Needed: a platform in the nose of a small aeroplane, above its video transmitter. It holds the video antenna and, at times, with the nose hatch above it left off, a strapped-on recording camera of 40 g. A hard landing at 10 g makes that 4 N. 3,000 are needed a year.

Measured from the nose (x) and the centreline (y), in mm:
- It is carried by two frame sides, 1 thick, inner faces 36 apart, which can be slotted between x = 46 and 86.
- The antenna's threaded socket, 6.35 across with an 8 mm nut, stands at x = 28, y = 0. Ahead of x = 28 the shell leaves a gap only 18 wide, which ends at x = 20.
- The transmitter below is centred at x = 60. Its four M2 screws, on a 20 mm square, must be reachable with the platform in place, and its heat must rise freely.
- The camera's strap is 16 wide.

The load is small and everything lies in one plane, so this is a routed plate of phenolic laminate, 1 mm thick. Across the middle, 34 mm of width remains beside the window: 4 N × 36 mm / 4 = 36 N mm gives about 6 MPa.

The body fills the space between the sides from x = 38 to 84. Two 8 mm tabs on each edge, at x = 55 and 75, plug into the sides.

In front it narrows to a tongue 14 mm wide that ends at x = 21, inside the shell's 18 mm gap. The tongue has a 6.5 mm hole for the antenna socket and leaves 3 mm beside the nut's flats.

Over the transmitter, four 3 mm holes admit a screwdriver, and a 12 × 20 mm window lets warm air rise. The camera and its strap cover this window; while they are on, the air leaves behind the plate, where the frame is open from x = 84 to 125. Two slots, 18.5 mm long and 2.5 mm wide, take the strap outside the driver holes.

The model, in build123d:

```python
"""Camera platform. Takes an action camera when the nose hatch is left off; its tongue carries the antenna."""

from build123d import *

SHEET = 1
FRAME_HALF = 18
RELIEF_D, TAB, CORNER_R = 1.6, 8, 3
PLATFORM_X = (38, 84)
PLATFORM_TABS = (55, 75)
WINDOW_W = 20
DRIVER_HOLE = 3
ANTENNA_X = 28
STACK_PITCH = 20
VTX_X = 60
STRAP_W = 16


def square(x, pitch_x, pitch_y):
    return [(x + i * pitch_x / 2, j * pitch_y / 2) for i in (-1, 1) for j in (-1, 1)]


def rounded(outline, radius):
    with BuildSketch() as face:
        Polygon(*outline, align=None)
        fillet(face.vertices(), radius)
    return face.sketch


def tabbed(outline, tabs, length=TAB):
    """A plate between the frame's sides: its tabs pass through them, with a relief at each root."""
    with BuildSketch() as face:
        add(outline)
        with Locations(*((x, 0) for x in tabs)):
            Rectangle(length, 2 * (FRAME_HALF + SHEET))
        with Locations(*(p for x in tabs for p in square(x, length + RELIEF_D, 2 * FRAME_HALF))):
            Circle(RELIEF_D / 2, mode=Mode.SUBTRACT)
    return face.sketch


x0, x1 = PLATFORM_X
outline = [(x0, -FRAME_HALF), (x1, -FRAME_HALF), (x1, FRAME_HALF), (x0, FRAME_HALF), (x0, 7), (ANTENNA_X - 7, 7), (ANTENNA_X - 7, -7), (x0, -7)]
with BuildPart() as platform:
    with BuildSketch():
        add(tabbed(rounded(outline, 2), PLATFORM_TABS))
        with Locations((ANTENNA_X, 0)):
            Circle(3.25, mode=Mode.SUBTRACT)
        with Locations(*square(VTX_X, STACK_PITCH, STACK_PITCH)):  # a driver reaches the screws below
            Circle(DRIVER_HOLE / 2, mode=Mode.SUBTRACT)
        with Locations((VTX_X, 0)):  # the transmitter's warm air rises through it
            RectangleRounded(12, WINDOW_W, CORNER_R, mode=Mode.SUBTRACT)
        with Locations((sum(PLATFORM_TABS) / 2, 14.3), (sum(PLATFORM_TABS) / 2, -14.3)):  # for a camera strap
            SlotCenterToCenter(STRAP_W, 2.5, mode=Mode.SUBTRACT)
    extrude(amount=SHEET)

result = platform.part
```
